A heated pot's sheet-metal housing tilts on two stub shafts, one in each side. Each shaft needs a firm, removable seat in the thin side plate.

- Datum: the side plate's outer face and the tilt axis.
- Side plate: stainless, 3.04 mm thick, with a 72.2 mm hole.
- Stub shaft: a 39.97 mm pilot that reaches the plate's inner face, and a 72 mm flange that seats 6 mm outside the datum. Six M6 screws on a 58 mm circle reach 9 mm past that seat.
- Nothing may stand inside the plate's inner face. The chamber wall is 20.8 mm outside the datum.
- Load on each shaft: 220 N across it; on the driven side also up to 110 N m of torque and about 50 N m of bending.
- The shafts' bearings align themselves, and no machining is possible after the housing is welded.
- Steam and wash water. 600 a year.

Three millimetres of plate hold only three turns of an M6 thread, so the seat must bring its own depth. A ring turned from stainless 304 gives 9 mm, which the screws use fully.

Its 72 mm spigot drops into the plate's hole and ends flush inside. An 80 mm collar, 6 mm thick, lies on the outer face and offers an edge for the weld outside the shaft's flange. The 40 mm bore takes the pilot with 0.03 mm of play, so the bore, not the screws, centres the shaft. Both are finished before welding; what the weld pulls out of line is left to the self-aligning bearings. Whether the bore stays round enough for the pilot must be tried on a welded sample.

Six tapped holes go right through on the 58 mm circle. At 110 N m each screw would carry 110 / (6 × 0.029) = 630 N, even without friction under the flange. Bending adds up to 2 × 50 / (6 × 0.029) = 570 N of tension.

CAD program (FreeCAD, mm):

```python
"""Trunnion boss. z runs outward along the tilt axis from the middle of the housing; the side plate's outer face is at z = 190."""

import math
import FreeCAD as App
import Part
from FreeCAD import Vector

BRACKET = 3.04
LEAD_IN = 0.5
CRADLE_HALF = 190
CRADLE_INSIDE = CRADLE_HALF - BRACKET
BOSS_OUT = 196
BOSS_D = 80
BOSS_SPIGOT = 72
TRUNNION_D = 40
FLANGE_PCD = 58


def circle(d, count=4, start=45):
    return [(d / 2 * math.cos(a), d / 2 * math.sin(a)) for a in (math.radians(start + 360 * i / count) for i in range(count))]


def drill(shape, points, z, d, depth):
    return shape.cut([Part.makeCylinder(d / 2, depth, Vector(x, y, z - depth)) for x, y in points])


def turned(*steps, bore):
    """A round piece along z. steps and bore: z, diameter, z, diameter, ..., z. Every outer corner is chamfered."""
    def side(run):
        return [Vector(d / 2, 0, z) for i, d in enumerate(run[1::2]) for z in (run[2 * i], run[2 * i + 2])]

    points = side(steps) + side(bore)[::-1]
    outline = []
    for before, p, after in zip([points[-1], *points], points, [*points[1:], points[0]]):
        a, b = p - before, after - p
        broken = a.cross(b).y < 0 and min(a.Length, b.Length) > 3 * LEAD_IN
        outline += [p - a * (LEAD_IN / a.Length), p + b * (LEAD_IN / b.Length)] if broken else [p]
    profile = Part.Face(Part.makePolygon(outline + [outline[0]]))
    return profile.revolve(Vector(0, 0, 0), Vector(0, 0, 1), 360)


hub = turned(CRADLE_INSIDE, BOSS_SPIGOT, CRADLE_HALF, BOSS_D, BOSS_OUT, bore=(CRADLE_INSIDE, TRUNNION_D, BOSS_OUT))
hub = drill(hub, circle(FLANGE_PCD, 6, 0), BOSS_OUT, 6, BOSS_OUT - CRADLE_INSIDE)

result = hub
Part.show(result)
```
